In a trumpet valve the piston rises and falls with a slotted barrel on top. A small fixed piece must carry the return spring through the slots and keep the piston from turning.

- Barrel: 11 mm outside, 9.25 mm bore, with two opposite slots 3.15 and 4.15 mm wide and over 17 mm long. The piece goes in through them after the barrel is fixed.
- Spring: 8.5 mm outside, up to 3.2 N, standing on top.
- Seat: the casing's rim, flat from 17.9 to 19 mm across, inside a 19.05 mm bore. It has one notch, 2.95 mm wide and 1.5 mm deep, on the side of the narrow slot.
- The piston's top comes to 2.5 mm below the rim.
- It must fit one way round only, and run quietly in oil and moisture.
- 4,500 a year.

Acetal slides quietly on brass, stands oil and water, and can be moulded in one shot with all its details.

An 8.8 mm disc, 1.5 mm thick, carries the spring inside the barrel. Two tabs reach out to 18.8 mm overall, which clears the 19.05 mm bore. One is 3 mm wide and the other 4 mm, each with 0.15 mm of play in its slot, so the barrel takes the guide one way round.

The narrow tab ends in a key 2.8 mm wide that drops 1.5 mm into the notch. The 4 mm tab can't enter the notch and rests on the rim.

For assembly the guide goes through the wide slot on edge; at the key it is 3 mm deep, which also passes the narrow slot. It is then turned flat, and the tabs' rounded flanks let it turn.

Half the spring's load bends the narrow tab: 1.6 N × 4.5 mm / 1.03 mm³ = 7 MPa, little for acetal.

The part in OpenSCAD (millimetres):

```openscad
// Valve guide. The tabs have round flanks, so that it can be turned flat in the barrel's slots.

$fn = 96;

GUIDE_T = 1.5;
GUIDE_D = 8.8;
GUIDE_L = 18.8;
TAB_W = [3, 4];
KEY_W = 2.8;
KEY_L = 2.8;
KEY_DROP = 1.5;

eps = 0.01;

module tab(length, width) {
    rotate([90, 0, 90])
        linear_extrude(height = length)
            translate([0, GUIDE_T / 2])
                intersection() {
                    circle(d = width);
                    square([width + 1, GUIDE_T], center = true);
                }
}

module guide() {
    cylinder(h = GUIDE_T, d = GUIDE_D);
    tab(GUIDE_L / 2 - KEY_L, TAB_W[0]);
    mirror([1, 0, 0])
        tab(GUIDE_L / 2 + eps, TAB_W[1]);
}

module key() {
    translate([GUIDE_L / 2 - KEY_L - eps, -KEY_W / 2, -KEY_DROP])
        cube([KEY_L + 2 * eps, KEY_W, KEY_DROP + GUIDE_T]);
}

module barrel() {
    cylinder(h = 4 * GUIDE_T, d = GUIDE_L, center = true);
}

intersection() {
    union() {
        guide();
        key();
    }
    barrel();
}
```
